Each safety or signal circuit in our guard switch is closed by a moving bridge that joins two fixed contacts. There are four in a switch, so 120,000 a year.

The bridge carries two silver-nickel buttons, 3 mm across and 0.6 high, at 7.7 mm to each side of its centre. It passes through a window in a plastic carrier, 5.2 mm from front to back and 6 mm thick along the bridge. A coil spring, 4.4 mm outside and 3.7 inside, presses on its middle from the side away from the buttons, with up to 1.9 N, and must not wander. The carrier pushes the middle the other way to break the circuit.

The chamber round it is 22.6 mm wide. The current is 2 A at 24 V, in dry air up to about 100 °C.

At 120,000 a year this should be a flat strip from a progressive die. Brass conducts well enough: 2 A through 5 x 0.8 mm is 0.5 A/mm². The buttons can be welded to it.

The bridge is 22 mm long, which leaves 0.3 mm to the chamber at each end and 1.8 mm of brass beyond each button. Its 5 mm width has 0.2 mm of play in the window, so it does not bind there. Once the buttons touch, the carrier runs on by 1 mm and leaves the bridge to its spring, so it can rock end to end and settle on both contacts.

The spring needs a centre, but a riveted pin would be one more piece. I half-shear a peg instead, 3.2 mm across and 0.45 high, pushed out of the 0.8 mm strip in the same die. It fits inside the 3.7 mm spring with 0.25 mm a side. The corners have a 1 mm radius.

The part in FreeCAD (millimetres):

```python
"""Bridge. Its contact face is z = 0; the peg centres the spring"""

import FreeCAD as App
import Part
from FreeCAD import Vector

CHAMBER_W = 22.6
BRIDGE_W = 5
BRIDGE_T = 0.8
PEG_D = 3.2
PEG_H = 0.45
BRIDGE_L = CHAMBER_W - 0.6

bridge = Part.makeBox(BRIDGE_L, BRIDGE_W, BRIDGE_T, Vector(-BRIDGE_L / 2, -BRIDGE_W / 2, 0))
corners = [e for e in bridge.Edges if abs(e.Length - BRIDGE_T) < 1e-6]
bridge = bridge.makeFillet(1, corners)

peg = Part.makeCylinder(PEG_D / 2, PEG_H, Vector(0, 0, BRIDGE_T))
recess = Part.makeCylinder(PEG_D / 2, PEG_H)
bridge = bridge.fuse(peg).cut(recess).removeSplitter()

result = bridge
Part.show(result)
```
